The installer connects the propane hose to this fitting at the back of an oven. Its outer end is a standard 5/8-18 UNF male thread with a 45 degree flare seat, for 3/8 inch tube.

Inside, it joins an 8 mm steel tube with a 1 mm wall. It is carried by a bracket 1.5 mm thick with a 12.2 mm hole. Measure from the bracket's rear face. The oven's rear panel has a 22 mm hole on the same axis, and its outer face is 7.6 mm further back.

The hose nut gets tightened hard, often by one person lying in a cupboard, and none of that torque may reach the bracket or the tube. The gas is at 3.4 kPa. The joints must stay tight through years of road shaking. 4,000 a year.

Tightening torque is the main risk, so the fitting needs a place for a second spanner outside the oven. A hexagon 17 mm across flats and 16 mm long starts at the bracket and stands 8.4 mm out of the rear panel. Its corners, 19.6 mm across, pass the 22 mm hole.

I saw it from 17 mm hexagon bar in C360 brass and turn it from both ends. Brass cuts cleanly and makes a good flare seat.

In front, a 12 mm spigot, 10 mm long, goes through the bracket. The 8 mm tube enters a socket 8.1 mm wide and 8 mm deep, and both joints are silver-brazed. Behind the hexagon a relief 3 mm long lets the thread run out. About 9 mm of thread follows, then the 45 degree cone down to 8 mm. The bore is 7 mm, wider than the tube's 6, so it doesn't throttle the gas.

CAD program (CadQuery, mm):

```python
"""Inlet fitting."""

import math

import cadquery as cq

TUBE = 8
HEX = 17
FLARE_D = 15.875
FLARE_L = 16
FLARE_HEX = 16
SPIGOT = 12
SPIGOT_L = 10

FLARE_BORE, FLARE_TIP, FLARE_NECK, FLARE_RELIEF, FLARE_SOCKET = 7, 8, 13.6, 3, 8

result = (
    cq.Workplane("XY")
    .polygon(6, HEX / math.cos(math.pi / 6))
    .extrude(FLARE_HEX)
    # flare end
    .faces(">Z").workplane()
    .circle(FLARE_NECK / 2)
    .extrude(FLARE_RELIEF)
    .faces(">Z").workplane()
    .circle(FLARE_D / 2)
    .extrude(FLARE_L - FLARE_RELIEF)
    .faces(">Z").edges()
    .chamfer((FLARE_D - FLARE_TIP) / 2)
    # spigot
    .faces("<Z").workplane()
    .circle(SPIGOT / 2)
    .extrude(SPIGOT_L)
    .faces("<Z").edges()
    .chamfer(0.5)
    # tube socket and bore
    .faces("<Z").workplane()
    .cboreHole(FLARE_BORE, TUBE + 0.1, FLARE_SOCKET)
)
```
